Staff open a waste water tank every day to empty the litter basket that hangs in its hatch. This lid closes the hatch by hand, without tools.

Datum: the tank's flat roof, at the middle of the hatch.

- Hatch: 140 × 108 mm, corner radius 15
- Basket: its rim lies on the roof, 148 × 116 and 2 mm thick; inside it measures 134 × 102 at the rim and narrows by 1° a side; the rim's inner edge has a 1.5 mm round
- Foam seal round the rim, 3 mm thick, 172 × 140 outside, fixed to the lid
- Suction in the tank: up to 15 kPa
- An emergency stop's body, 22 mm across, hangs down to 10 mm below the datum, 10 mm in front of the middle
- The button's lead, 3 mm thick, comes in from behind, 10 mm above the roof, and dips to 6 mm below the datum within 32 mm of the middle
- Elsewhere 15 mm are free above the roof
- Dirty water, detergent
- 3,000 a year

The suction can do the clamping. Over the seal's 172 × 140 mm, 15 kPa press with up to 360 N, so the lid needs no latch. It squeezes the 3 mm foam by a third and then rests on the basket's hard rim.

The stop button's body needs room below the roof, so the middle sinks into a well whose floor lies 14 mm under the datum, 4 mm clear of the button. The well's outside is also the skirt that centres the lid, 0.4 mm a side inside the basket.

I mould it in ABS with 3 mm walls and 1° draft. The well's floor, about 127 × 95 mm with fixed edges, sees 0.44 × 0.015 × 95² / 3² = 6.6 MPa. Two upright ribs in the well, flush with the top, are what the fingers lift it by.

The model, in CadQuery:

```python
"""Tank lid."""

import cadquery as cq

SIDES = (1, -1)
THIN = 2
WALL = 3
DRAFT = 1
HATCH = (140, 108)
HATCH_R = 15
GASKET_T = 3
WELL_DEEP = 20


def level(z):
    return cq.Workplane("XY", origin=(0, 0, z))


def rounded(size, radius):
    return cq.Sketch().rect(*size).vertices().fillet(radius)


def drafted(z, size, radius, depth, taper=DRAFT):
    """A rounded block on the plane that narrows by taper over its depth."""
    return level(z).placeSketch(rounded(size, radius)).extrude(depth, taper=taper)


def edges_at(z, x=70, y=55):
    """Selects the edges that lie level at this height, within x and y of the middle."""
    return cq.selectors.BoxSelector((-x, -y, z - 0.1), (x, y, z + 0.1), boundingbox=True)


BASKET = [v - 2 for v in HATCH]


def grown(size, by):
    return tuple(v + 2 * by for v in size)


def make_tank_lid():
    """The vacuum draws it down onto the basket's rim, which squeezes the foam by a third; its skirt centres it."""
    floor = GASKET_T + WALL - WELL_DEEP
    plate = level(GASKET_T).placeSketch(rounded(grown(HATCH, 17), HATCH_R + 17)).extrude(WALL)
    skirt = drafted(GASKET_T, grown(BASKET, -THIN - 0.4), HATCH_R - THIN, -WELL_DEEP)
    well = drafted(GASKET_T + WALL, grown(BASKET, -THIN - 0.4 - WALL), HATCH_R - THIN - WALL, -WELL_DEEP)
    lid = plate.union(skirt).edges(edges_at(GASKET_T)).fillet(WALL / 2)
    lid = (
        lid.cut(well)
        .edges(edges_at(GASKET_T + WALL) + edges_at(floor - WALL))
        .fillet(1.5 * WALL)
        .edges(edges_at(floor))
        .fillet(WALL / 2)
    )
    # ribs to lift it by
    ribs = (
        level(floor - 1)
        .pushPoints([(s * 45, 0) for s in SIDES])
        .rect(WALL, 70)
        .extrude(WELL_DEEP + 1, taper=DRAFT)
    )
    return lid.union(ribs).edges(edges_at(floor, 50, 40)).fillet(WALL / 4)


result = make_tank_lid()
```
